- Anchors a door closer's forearm to the door frame. Datum: the frame's flat face and the mid-plane of the forearm's bar.
- The pivot pin is upright, 13 mm out from the frame. It is 5.9 mm in diameter, stepping down to 4.2 mm at its upper end.
- The forearm's end is 14 mm wide and swings in the mid-plane to about 35 degrees from the frame. With its spacers it is 11.5 mm thick on the pin and needs 0.5 mm of play.
- Fixings: two M5 pan-head screws into the frame, heads 9.5 mm across and 3.7 mm high, driven from the front.
- The closer's main arm turns 8.75 mm below the mid-plane.
- The pin load is up to 0.9 kN, along or away from the frame.
- It is in plain view and should be bright. 50,000 a year.

Holding the pin at both ends avoids a cantilever, so the bracket is a U: a back on the frame and two flanges. I make it from 1.5 mm DC01 strip in a progressive die and chrome it.

The forearm's stack and its play need 12 mm between the flanges, so the bracket is 15 mm high. Its lower edge is 7.5 mm below the mid-plane, 1.25 mm clear of the main arm. With 1.2 mm inside bends, 9.6 mm of the back stays flat, just enough for the 9.5 mm screw heads. Even if the forearm lay along the frame, its edge would clear those heads by 0.8 mm.

The back is 57 mm long with the screws 45 mm apart. The flanges slope from 7.5 mm deep at the ends to a 7 mm radius round the pin, leaving 4 mm of metal outside the larger hole.

The lower hole is 6 mm and the upper 4.3 mm, finished in line after bending. Half the load on the smaller one is 450/(4.2 x 1.5) = 71 MPa.

The part in OpenSCAD (millimetres):

```openscad
// Bracket.

$fn = 96;

FIX_D = 5.5;
PIVOT_D = 6;
PIVOT_PLAY = 0.1;
TAIL_D = 4.2;
BRACKET_L = 57;
BRACKET_H = 15;
BRACKET_T = 1.5;
BRACKET_R = 1.2;
BRACKET_PIN_X = -6.5;
BRACKET_PIN_Y = -13;
BRACKET_NOSE_R = 7;
BRACKET_END = 7.5;
BRACKET_CORNER_R = 2;
BRACKET_SCREWS = 45;

eps = 0.01;

// angle of the slope that runs from a flange end into the nose round the pin
function slope(run, rise) = atan2(rise, run) + asin(BRACKET_NOSE_R / norm([run, rise]));

module section(h, r) {
    translate([-BRACKET_L, -h / 2])
        offset(r = r) offset(delta = -r)
            square([BRACKET_L, h]);
}

// channel, open towards -Y
module channel() {
    rotate([90, 0, 90])
        linear_extrude(BRACKET_L, center = true)
            difference() {
                section(BRACKET_H, BRACKET_R + BRACKET_T);
                translate([-BRACKET_T, 0])
                    section(BRACKET_H - 2 * BRACKET_T, BRACKET_R);
            }
}

// outline of the flanges
module plan() {
    hull() {
        translate([-BRACKET_L / 2, -BRACKET_T])
            square([BRACKET_L, BRACKET_T]);
        translate([BRACKET_PIN_X, BRACKET_PIN_Y])
            circle(r = BRACKET_NOSE_R);
        for (side = [1, -1]) {
            a = slope(BRACKET_L / 2 - side * BRACKET_PIN_X, -BRACKET_PIN_Y - BRACKET_END);
            depth = BRACKET_END + BRACKET_CORNER_R * (tan(a) - 1 / cos(a));
            translate([side * (BRACKET_L / 2 - BRACKET_CORNER_R), -depth])
                circle(r = BRACKET_CORNER_R);
        }
    }
}

difference() {
    intersection() {
        channel();
        linear_extrude(2 * BRACKET_H, center = true)
            plan();
    }

    // pivot hole in the lower flange, tail hole in the upper one
    translate([BRACKET_PIN_X, BRACKET_PIN_Y, 0]) {
        translate([0, 0, -BRACKET_H])
            cylinder(d = PIVOT_D, h = BRACKET_H);
        cylinder(d = TAIL_D + PIVOT_PLAY, h = BRACKET_H);
    }

    // screw holes in the back
    for (x = [BRACKET_SCREWS / 2, -BRACKET_SCREWS / 2])
        translate([x, eps, 0])
            rotate([90, 0, 0])
                cylinder(d = FIX_D, h = 2 * BRACKET_T + eps);
}
```
